The rear edge of a model aircraft's fin must carry the rudder on three hinge points with 3 mm round shanks, 14 mm long. The fin is 14 mm thick here, and 360 mm high between its bottom and top ribs. From the bottom rib's upper face the hinges lie at 29.5, 196.5 and 336.5 mm, on the fin's centre plane. Three more ribs, about 90 mm apart, butt on the front, and covering film is ironed on both sides. In flight the rudder presses sideways with 6 N at most; someone may push it forward with 20 N when handling the aircraft. Dry weather only. The club needs two a year.

Handling decides the section, since the air load is small. A 20 N push on one hinge, midway between ribs 90 mm apart, gives 20 x 90 / 4 = 450 N mm. In a cedar strip 6 mm thick the section across a hinge hole has a modulus of about 65 mm³, so the stress is 7 MPa. Cedar bears that, and it is light at the tail, where mass is unwelcome.

The strip fills the fin's full 14 mm, so the film gets a flat glue land on each side, and its 360 mm fit between the end ribs.

The outline is cut by laser. The three 3.1 mm holes are drilled in a jig, because the hinge pins must line up for the rudder to turn freely. They leave 5.4 mm of wood at each side. The shanks pass right through and are glued.

The model, in build123d:

```python
"""Fin spar. x runs up the fin from the spar's middle; the bottom rib's upper face lies at x = -180.

FIN_Z0, FIN_Z1 and RUDDER_HINGES are heights in the aircraft, where that face lies at 198.5.
"""

from build123d import *

THIN_PLY = 1.5
GLUE = 0.1  # play of a glued slot or hole
HINGE_SPAR_T = 6
SHANK_D = 3
FIN_Z0 = 197
FIN_Z1 = 560
FIN_T = 14
RUDDER_HINGES = (228, 395, 535)


def sheet(sketch, thickness):
    with BuildPart() as piece:
        extrude(sketch.sketch, amount=thickness / 2, both=True)
    return piece.part


FIN_CLEAR = FIN_Z1 - FIN_Z0 - 2 * THIN_PLY
FIN_MIDDLE = (FIN_Z0 + FIN_Z1) / 2

with BuildSketch() as spar:
    Rectangle(FIN_CLEAR, FIN_T)
    with Locations(*[(z - FIN_MIDDLE, 0) for z in RUDDER_HINGES]):
        Circle((SHANK_D + GLUE) / 2, mode=Mode.SUBTRACT)

result = sheet(spar, HINGE_SPAR_T)
```
